Two 6004 ball bearings carry a slowly swivelling shaft, and they must run without play. Design what goes between their inner rings.

On the shaft's axis: the bearings have a bore of 20, a width of 12 and inner rings 27 across at the face. They are pushed into a housing 50 long from both ends, each against the land between their seats. Between the seats the housing is bored to 37 and stands still. The upper inner ring bears on a step of the shaft. Under the lower one an M20 × 1 lock nut draws the two inner rings together. The journal is 20.006 across.

Without a stop the nut would overload the balls. One a machine, 25 a year.

The land between the bearings is 50 − 2 × 12 = 26 long, so that is the nominal length of the sleeve. It is first faced 0.02 shorter than the land as measured. When the nut closes the gap, the inner rings move together by that much. Bearings of normal clearance can have more axial play than that, so the sleeve is faced further until the play is gone and a light preload is left. The nut can then be tightened hard, because the sleeve carries its force.

A plain turned sleeve in stainless steel 303 does this. Both ends must be square to the bore, or they would tilt the rings, so they are faced with care.

The bore is 20.1 and slips over the journal. The outside is 24: a wall of 1.95, which bears on the inner ring well inside its 27 and stays 6.5 clear of the housing. The edges are broken by 0.3.

The model, in CadQuery:

```python
"""Shaft spacer."""

import cadquery as cq


def both(half, about=0):
    return (about - half, about + half)


def size(span):
    return span[1] - span[0]


BEARINGS = {"6005": (25, 47, 12, 32), "6004": (20, 42, 12, 27), "6000": (10, 26, 8, 15), "608": (8, 22, 7, 12.5), "625": (5, 16, 5, 8.5)}  # bore, outside, width, inner ring
SPACER_PLAY, SPACER_WALL = 0.1, 2  # the lock nut clamps the inner rings against the sleeve, which is drawn as long as the land and faced shorter until the play is gone
CARRIAGE_Z = both(25)


def spin(profile):
    """Revolves (r, z) corners about z."""
    return cq.Workplane("XZ").polyline(profile).close().revolve(360, (0, 0, 0), (0, 1, 0))


def tube_profile(bore, outside, z, edge=0.4):
    a, b = bore / 2, outside / 2
    return [(a + edge, z[0]), (b - edge, z[0]), (b, z[0] + edge), (b, z[1] - edge), (b - edge, z[1]), (a + edge, z[1]), (a, z[1] - edge), (a, z[0] + edge)]


name = "6004"
housing = CARRIAGE_Z

bore, _, width, _ = BEARINGS[name]
spacer = spin(tube_profile(bore + SPACER_PLAY, bore + 2 * SPACER_WALL, (0, size(housing) - 2 * width), 0.3))

result = spacer
```
